Driven at stall with 34 N by a hardened pinion of 14 teeth, module 0.3, 20°, shift +0.3, at 9.3 mm centres, this servo gear must turn round a fixed Ø7 tower that stands up through its middle to 2.2 mm above the underside of its teeth, the datum. It passes 0.22 N m to a coaxial pinion of 11 teeth, module 0.4, shift +0.4, whose teeth are turned down to Ø4.4 at the lower end and whose lower face lies at 2.3 mm. The driving pinion ends at 1.3 mm, a Ø6.9 gear above it on the same axis starts at 1.35, and a wide wheel passes overhead at 4.7; 1,500 a year, greased.

The tower fills the place where a hub would be, so the wheel becomes a bell: a toothed rim at the bottom, a thin wall round the tower and a closed top that grips the pinion.

The rim has 48 teeth with a shift of -0.3 to suit the centres, and is 1 mm thick, which leaves 0.35 under the Ø6.9 gear. The bell is Ø7.6 inside, 0.3 clear of the tower all round, and Ø8.8 outside. Its 0.6 mm wall sees under 4 MPa from 0.22 N m. The top is 1.4 mm thick, so the whole is 3.7 mm high and stays 1 mm below the wheel overhead.

A toothed hole, broached through the top, is 0.02 tight on the tips of the pinion's turned-down teeth. I make it from 16MnCr5, bored from the open side, turned from the other, broached and hobbed. Only the rim is case-hardened; the hub stays soft, so the press doesn't crack it.

The model, in FreeCAD:

```python
"""Second wheel. The bell reaches over the tower."""

import math
import FreeCAD as App
import Part
from FreeCAD import Vector

LEAD_IN = 0.3
BACKLASH = 0.01
PRESSURE_ANGLE = 20


class Gear:
    def __init__(self, teeth, module, shift, backlash=BACKLASH):
        self.teeth = teeth
        self.module = module
        self.shift = shift
        self.backlash = backlash


SECOND_WHEEL = Gear(48, 0.3, -0.3)
SECOND_PINION = Gear(11, 0.4, 0.4)
STUB_PRESS, STUB_PLAY, STUB_FLANK_PLAY = 0.02, 0.22, 0.01  # a pinion's turned-down teeth are pressed into its wheel's toothed hole
SECOND_STUB_D = 4.4
MOUTH_EDGE = 0.1
END_PLAY = 0.05
THRUST_Z = 15.2
WHEEL_GAP = 0.35  # between gears that pass over each other
FIRST_WHEEL_B = 1
SECOND_WHEEL_B = 1
FIRST_Z = THRUST_Z + END_PLAY
SECOND_Z = FIRST_Z + FIRST_WHEEL_B + WHEEL_GAP
BELL_OD, BELL_ID, BELL_TOP_T = 8.8, 7.6, 1.4
TOWER_Z = 18.8
BELL_Z = TOWER_Z + 2 * END_PLAY


def polar(radius, degrees):
    return Vector(radius * math.cos(math.radians(degrees)), radius * math.sin(math.radians(degrees)), 0)


def tip_d(gear):
    return gear.module * (gear.teeth + 2 + 2 * gear.shift)


def root_d(gear):
    return gear.module * (gear.teeth - 2.5 + 2 * gear.shift)


def half_tooth(gear, radius, more=0):
    """Half the angle that an involute tooth spans at this radius."""
    pressure, pitch_r = math.radians(PRESSURE_ANGLE), gear.module * gear.teeth / 2
    thick = gear.module * (math.pi / 2 + 2 * gear.shift * math.tan(pressure)) - gear.backlash + more
    here = math.acos(min(1, pitch_r * math.cos(pressure) / radius))
    return math.degrees(thick / (2 * pitch_r) + math.tan(pressure) - pressure - math.tan(here) + here)


def flank(gear, outer_d=None, inner_d=None, more=0):
    """Radius and half angle of six points up a tooth: the hob's root fillet as a straight foot, then the involute."""
    root, outer = root_d(gear) / 2, (outer_d or tip_d(gear)) / 2
    inner, start = (inner_d or 2 * root) / 2, root + 0.55 * gear.module
    radii = [start + part * (outer - start) for part in (0, 0.15, 0.35, 0.65, 1)]
    return [(inner, half_tooth(gear, start, more) * start / inner), *((r, half_tooth(gear, r, more)) for r in radii)]


def toothed(gear, *sizes):
    """A gear's outline between two diameters, with a tooth on +x."""
    points, pitch = flank(gear, *sizes), 360 / gear.teeth
    (inner, foot), (outer, _) = points[0], points[-1]
    rise, fall = ([polar(r, side * a) for r, a in points] for side in (-1, 1))
    curves = [
        Part.LineSegment(rise[0], rise[1]),
        Part.Arc(*rise[1:4]),
        Part.Arc(*rise[3:]),
        Part.Arc(rise[-1], Vector(outer, 0, 0), fall[-1]),
        Part.Arc(fall[5], fall[4], fall[3]),
        Part.Arc(fall[3], fall[2], fall[1]),
        Part.LineSegment(fall[1], fall[0]),
        Part.Arc(fall[0], polar(inner, pitch / 2), polar(inner, pitch - foot)),
    ]
    tooth = [curve.toShape() for curve in curves]
    edges = [edge.rotated(Vector(0, 0, 0), Vector(0, 0, 1), k * pitch) for k in range(gear.teeth) for edge in tooth]
    return Part.Face(Part.Wire(edges))


def stub_hole(pinion, stub_d):
    """Major and minor diameter and flank play of a wheel's toothed hole, which is tight on the tips of its pinion's stub teeth."""
    return stub_d - STUB_PRESS, root_d(pinion) + STUB_PLAY, STUB_FLANK_PLAY


def lead_in(x, y, z, d, way=1, size=LEAD_IN):
    """The cone that chamfers the mouth of a hole; way is 1 where the mouth looks up."""
    return Part.makeCone(d / 2 + size, d / 2 - 0.1, size + 0.1, Vector(x, y, z), Vector(0, 0, -way))


def toothed_lead_in(z, major, minor, size, way=1):
    """The same for a toothed hole, from beyond its major diameter across its teeth."""
    return lead_in(0, 0, z, minor, way, (major - minor) / 2 + size)


height, (major, minor, play) = BELL_Z - SECOND_Z + BELL_TOP_T, stub_hole(SECOND_PINION, SECOND_STUB_D)
wheel = toothed(SECOND_WHEEL).extrude(Vector(0, 0, SECOND_WHEEL_B))
wheel = wheel.fuse(Part.makeCylinder(BELL_OD / 2, height)).removeSplitter()
wheel = wheel.cut(Part.makeCylinder(BELL_ID / 2, height - BELL_TOP_T))
wheel = wheel.cut(toothed(SECOND_PINION, major, minor, play).extrude(Vector(0, 0, height)))
wheel = wheel.cut(toothed_lead_in(height, major, minor, MOUTH_EDGE))

result = wheel.removeSplitter()
Part.show(result)
```
